- Job: the foot of a robot arm's pedestal. It passes all loads from a round steel shell into the floor.
- Datum: the pedestal's upright axis.
- Above: the shell, 570 mm outside diameter, wall 6 mm, centred on the axis and square to the foot.
- Below: a flat steel floor plate with eight M20 anchors on a 500 mm circle, at 34°, 56°, 124°, 146°, 214°, 236°, 304° and 326°. Their nuts are tightened from inside the shell.
- Loads at the floor in an emergency stop: 13 kN m overturning in any direction, 6 kN m twisting, 5.9 kN weight with the 60 kg payload. A crash into the end of travel may double both moments for an instant.
- Room on the floor: a 700 mm circle.
- Surroundings: indoors, coolant mist and swarf.
- Number: 200 a year.

The worst anchor pulls 13 kN m / (4 × 0.25 m) = 13 kN. It sits 29 mm inside the shell's inner face, so the plate bends between them. Over a strip 95 mm wide, the distance between the anchors of a pair, 15 mm of plate sees 6 × 13,000 × 29 / (95 × 15²) = about 106 MPa, and double in a crash, under S235's yield point of 235 MPa. At 10 mm the emergency stop alone would reach 238 MPa.

S235 is enough at 15 mm, and it welds well to the shell. The outside is 570 mm, flush with the shell, which leaves the inner corner for the weld. A 400 mm hole halves the weight of a full disc to about 15 kg and still leaves 39 mm of plate inside each anchor hole. The eight holes are Ø22, to give the M20 anchors play.

A laser cuts the outline and all the holes in one go, without tooling. Paint goes on after welding.

The part in CadQuery (millimetres):

```python
"""Foot ring."""

import math
import cadquery as cq

CLEAR = {4: 4.5, 5: 5.5, 6: 6.6, 8: 9, 10: 11, 12: 13.5, 16: 17.5, 20: 22}  # ISO 273
PEDESTAL_D = 570
FOOT_T = 15
FOOT_R, FOOT_ANGLES = 250, [a + b for a in (45, 135, 225, 315) for b in (-11, 11)]


def polar(r, angles):
    return [(r * math.cos(math.radians(a)), r * math.sin(math.radians(a))) for a in angles]


result = (
    cq.Workplane("XY")
    .circle(PEDESTAL_D / 2)
    .circle(200)
    .pushPoints(polar(FOOT_R, FOOT_ANGLES))  # floor anchors M20, tightened from inside the shell
    .circle(CLEAR[20] / 2)
    .extrude(FOOT_T)
)
```
